This panel closes the left side of a steam autoclave's cabinet and comes off for work on the electrics. Heights are from the skirt's lower edge; depths run forward from the cabinet's rear face.
- The cabinet is 490 mm deep. Its front wall has a flange folded back, 1 mm inside the panel's outer face, with M4 threads at depth 476, heights 70, 410 and 750.
- The base takes M4 screws at depths 135 and 355, height 18.
- The top's underside is at 809. Its lip is screwed to this panel with M4 at depths 75 and 415, height 797.
- The back cover and the top's rear lip also screw to it with M4, 14 mm in from the left face, at heights 70, 410, 750 and 797.
- A 6 mm reset button must be reachable at depth 223, height 66.
- No load but handling; damp, warm room.
- 1,500 a year.

The panel carries nothing, so 1 mm sheet in 304 is enough, and 304 stands the damp. It is laser cut with all its holes and folded once, which needs no die.

The back cover needs something to screw to at the rear corner, so the sheet turns round that corner in a 25 mm return. The holes sit 14 mm from the outer face, clear of both the bend and the free edge. An M4 thread in 1 mm sheet would have less than two turns, so the four holes in the return and the two for the top's lip are 5.4 mm, for clinch nuts.

Where the panel itself is screwed on, the holes are 4.5 mm: three along the front and two at the foot. All five screws are driven from the left, so it comes off sideways once the top and back are free. The panel is 808 mm high, which leaves 1 mm under the top. An 8 mm hole gives access to the reset button.

CAD program (FreeCAD, mm):

```python
"""Left side.

The origin is on the floor under the cabinet's middle; x points right, y to the rear and z up.
So z is the brief's height plus 60, and y is 245 less the brief's depth.
"""

import FreeCAD as App
import Part
from FreeCAD import Vector

CAB, SKIRT_Z, TOP_Z, SHEET = 490, 60, 870, 1
WALL = CAB / 2
RETURN = 25
BASE_Z = 102
CLINCH, CLEAR4 = 5.4, 4.5  # holes for M4 clinch nuts and screws
COVER_X, COVER_ZS, TOP_SCREW_Y = WALL - 14, (130, 470, 810), 170
TOP_SCREW_Z, FOOT_SCREW_Y, FOOT_SCREW_Z = TOP_Z - 13, 110, 78
CUTOUT_AT = (-200, 22)
RESET_H = 24

X, Y, Z = Vector(1, 0, 0), Vector(0, 1, 0), Vector(0, 0, 1)


def strip(end_x, end_y, t):
    """The section of a sheet bent once at the back left corner; the bend has one thickness inside."""
    x, y = -WALL, WALL
    centre = Vector(x + 2 * t, y - 2 * t, SKIRT_Z)

    def line(x1, y1, x2, y2):
        return Part.makeLine(Vector(x1, y1, SKIRT_Z), Vector(x2, y2, SKIRT_Z))

    return Part.Face(Part.Wire([
        line(end_x, y, centre.x, y),
        Part.makeCircle(2 * t, centre, Z, 90, 180),
        line(x, centre.y, x, end_y),
        line(x, end_y, x + t, end_y),
        line(x + t, end_y, x + t, centre.y),
        Part.makeCircle(t, centre, Z, 90, 180),
        line(centre.x, y - t, end_x, y - t),
        line(end_x, y - t, end_x, y),
    ]))


# places on the back are (x, z), places on the left are (y, z)
COVER_SCREWS = [(-COVER_X, z) for z in COVER_ZS]
TOP_SCREWS_BACK = [(-COVER_X, TOP_SCREW_Z)]
TOP_SCREWS_LEFT = [(s * TOP_SCREW_Y, TOP_SCREW_Z) for s in (-1, 1)]
SIDE_SCREWS = [(-COVER_X, z) for z in COVER_ZS]
FOOT_SCREWS = [(s * FOOT_SCREW_Y, FOOT_SCREW_Z) for s in (-1, 1)]
SIDE_HOLES = [*[(at, CLEAR4) for at in SIDE_SCREWS + FOOT_SCREWS], *[(at, CLINCH) for at in TOP_SCREWS_LEFT], ((CUTOUT_AT[1], BASE_Z + RESET_H), 8)]
CABINET_TOP, SIDE_EDGE = TOP_Z - 2 * SHEET, 3 * SHEET - WALL

part = strip(RETURN - WALL, SIDE_EDGE, SHEET).extrude(Vector(0, 0, CABINET_TOP - SKIRT_Z))
holes = [
    Part.makeCylinder(CLINCH / 2, 4 * SHEET, Vector(x, WALL - 2 * SHEET, z), Y)
    for x, z in COVER_SCREWS + TOP_SCREWS_BACK
]
holes += [
    Part.makeCylinder(d / 2, 4 * SHEET, Vector(-WALL - 2 * SHEET, y, z), X)
    for (y, z), d in SIDE_HOLES
]

result = part.cut(holes)
Part.show(result)
```
